Inside a drone's hull, an upright frame runs diagonally over the battery packs. It ties two opposite arm sockets to the floor. Distances x run from the hull's centre, heights z from the ground, in mm.

- Floor: z 248 to 254, with mortises 42.4 × 6.4 centred at x = ±183.
- Shelf: z 339 to 342, with mortises 40.4 × 6.4 centred at x = ±100.
- Arm sockets: inner ends at x = ±191.5, undersides at z = 314. From each end a fork with a 6.4 slot reaches 18 inward over the frame.
- A 6 mm plate crosses squarely at x = 0, from z = 355.5 to 369; it is lowered in from above.
- Packs and trays: below z = 339, nothing inside x = ±144.
- Hull: stay below z = 372 and within x = ±225.
- Leads with 16 × 8 and 28 × 13 plugs must pass between packs and hull wall.
- A landing puts 600 N on the floor, shared by four feet.
- At full thrust each arm pulls up with 185 N at x = ±690. It leaves the hull at x = ±290.
- 5 a year, in a dry bay.

All the neighbours meet this piece in one plane, so a flat plate does the job. I laser-cut it from 6 mm plywood, which fits the 6.4 mm mortises and brings the tenons with the same cut.

It is an arch. A chord 27 mm high crosses above the shelf, and a leg 74 mm wide stands on each side of the packs, starting at x = 148. Tenons locate it in floor and shelf, and a step at z = 314 supports each arm socket.

The crossing plate drops into a slot 6.4 mm wide and 13.5 mm deep, cut from the top of the chord. Half the chord stays uncut below it.

A 56 × 36 mm window in each leg passes the plugs. It leaves 9 mm of wood on each side: 150 N over 2 × 9 × 6 mm² is 1.4 MPa.

Full thrust asks more. An arm that levers on the hull's edge presses its socket down on the step, whose middle is at x = 207, with up to 185 × 400 / 83 = 892 N. Even on the outer strip alone, 9 × 6 mm², that is 16.5 MPa; birch plywood bears over 20 MPa in compression. The fork must be glued to the frame, so that the 13 mm of wood between window and step don't carry this load alone.

The model, in CadQuery:

```python
"""Lower frame, drawn lying flat: y is the height above the ground, and z = 0 is the middle of the plate's thickness."""

import cadquery as cq

ARM_GAP = 0.5
CUT_PLAY = 0.2
THIN_PLY, PLY = 3, 6
FLOOR_Z = 248
FLOOR_TOP = FLOOR_Z + PLY
ARCH, FOOT_END, CHORD_TOP = 148, 222, 369
FRAME_TENON = (162, 204)
FRAME_WINDOW, FRAME_WINDOW_AT = (56, 36), (185, 283)
SHELF_Z = 339
SHELF_TENON = (80, 120)
SHELF_TOP = SHELF_Z + THIN_PLY
SPIGOT_END = 200
SPIGOT_H = 50
SPIGOT_Z = 343
SOCKET_WALL = 4
SOCKET_BACK = 8
SOCKET_H = SPIGOT_H + 2 * SOCKET_WALL
SOCKET_END = SPIGOT_END - ARM_GAP - SOCKET_BACK
slot_z = CHORD_TOP

ledge = SPIGOT_Z - SOCKET_H / 2
half = [
    (SHELF_TENON[0], SHELF_TOP), (SHELF_TENON[0], SHELF_Z), (SHELF_TENON[1], SHELF_Z), (SHELF_TENON[1], SHELF_TOP),
    (ARCH, SHELF_TOP), (ARCH, FLOOR_TOP), (FRAME_TENON[0], FLOOR_TOP), (FRAME_TENON[0], FLOOR_Z), (FRAME_TENON[1], FLOOR_Z),
    (FRAME_TENON[1], FLOOR_TOP), (FOOT_END - PLY, FLOOR_TOP), (FOOT_END, FLOOR_TOP + PLY), (FOOT_END, ledge),
    (SOCKET_END, ledge), (SOCKET_END, CHORD_TOP),
]
slot = cq.Workplane("XY").box(PLY + 2 * CUT_PLAY, CHORD_TOP - SHELF_TOP, 2 * PLY).translate((0, slot_z, 0))
frame = (
    cq.Workplane("XY", origin=(0, 0, -PLY / 2))
    .polyline(half + [(-x, z) for x, z in half[::-1]])
    .close()
    .pushPoints([FRAME_WINDOW_AT, (-FRAME_WINDOW_AT[0], FRAME_WINDOW_AT[1])])  # cable way
    .slot2D(*FRAME_WINDOW)
    .extrude(PLY)
    .cut(slot)
)

result = frame
```
